This part closes the back of a fibre-optic plug and carries the cord's pull into the plastic housing: 50 N on the cord plus 9 N from a spring. Measured back from the face that stops a floating 3.9 mm flange, it must seat a 3.2 mm spring of 0.5 mm wire at 5.2 mm and let a 1.9 mm tube slide through; it enters a housing bore of 4.17 mm, whose two arms have windows 4.3 mm high from 4.4 to 6.6 mm, then hooks up to 8.4 mm that stand 4.8 mm apart and must spring over it and hold, without letting the cord twist. A soft boot with a 1 mm lip, bored 3.5 mm, snaps on from 9.2 mm, and behind that the cord's aramid yarn is to be crimped on under a sleeve of 3.5 mm bore and 4.3 mm depth; 800,000 a year are needed.

The crimp needs a hard core and the pull needs a solid shoulder, so this is free-cutting brass C360, turned from bar and nickel-plated.

A 5.6 mm collar gives each hook 0.4 mm to hold, and its 1.4 mm cone spreads the arms on the way in. The 4.7 mm neck behind it clears the hooks. Two milled flats, 4.1 mm apart, stand between the windows' sides and stop a twist after about 3°.

The pocket is 3.4 mm across for the spring and 5.2 mm deep. A 2.2 mm bore follows for the tube.

Behind the rim, a groove 1.0 mm long and 3.3 mm across takes the boot's lip. A 4.2 mm bead keeps the lip in and stops the sleeve. The 3.3 mm crimp seat is knurled, 4.0 mm long, with 0.55 mm of wall to back the crimp. No section in the cord's pull is thinner than the groove: 50 N over 4.75 mm² is 10.5 MPa.

The part in CadQuery (millimetres):

```python
"""Rear body."""

from math import radians, tan
import cadquery as cq

TRAVEL = 0.8
EDGE = 0.15  # chamfer of turned edges
SPRING_L = 6.0
BODY_D, BODY_BORE, LEAD_D, POCKET_D, POCKET_L = 4.05, 2.2, 2.6, 3.4, SPRING_L - TRAVEL
COLLAR_D, COLLAR_AT, COLLAR_CONE, COLLAR_L, COLLAR_FLATS = 5.6, 4.4, 1.4, 2.2, 4.1
NECK_D, NECK_L, RIM_L, GROOVE_L, BEAD_D, BEAD_L, KNURL_D, KNURL_L = 4.7, 2.0, 0.6, 1.0, 4.2, 0.4, 3.3, 4.0
RIM_AT = COLLAR_AT + COLLAR_L + NECK_L
KNURL_AT = RIM_AT + RIM_L + GROOVE_L + BEAD_L
BODY_L = KNURL_AT + KNURL_L
POINT = tan(radians(31))


def turned(outline):
    """A round solid from its (radius, z) outline."""
    return cq.Workplane("XZ").polyline(outline).close().revolve(360, (0, 0, 0), (0, 1, 0))


body, collar, neck, bead, knurl, bore = BODY_D / 2, COLLAR_D / 2, NECK_D / 2, BEAD_D / 2, KNURL_D / 2, BODY_BORE / 2
catch, groove = COLLAR_AT + COLLAR_L, RIM_AT + RIM_L
rear = turned([(POCKET_D / 2, 0), (body - EDGE, 0), (body, EDGE), (body, COLLAR_AT), (collar, COLLAR_AT + COLLAR_CONE),
               (collar, catch), (neck, catch), (neck, RIM_AT), (collar, RIM_AT), (collar, groove),
               (knurl, groove), (knurl, groove + GROOVE_L), (bead, groove + GROOVE_L), (bead, KNURL_AT), (knurl, KNURL_AT),
               (knurl, BODY_L - 2 * EDGE), (knurl - 2 * EDGE, BODY_L), (bore, BODY_L),
               (bore, POCKET_L + (LEAD_D / 2 - bore) * POINT), (LEAD_D / 2, POCKET_L), (POCKET_D / 2, POCKET_L)])

# flats key the collar in the frame
flats = cq.Workplane("XY").rarray(1, COLLAR_FLATS + 1, 1, 2).rect(COLLAR_D, 1).extrude(groove)

result = rear.cut(flats)
```
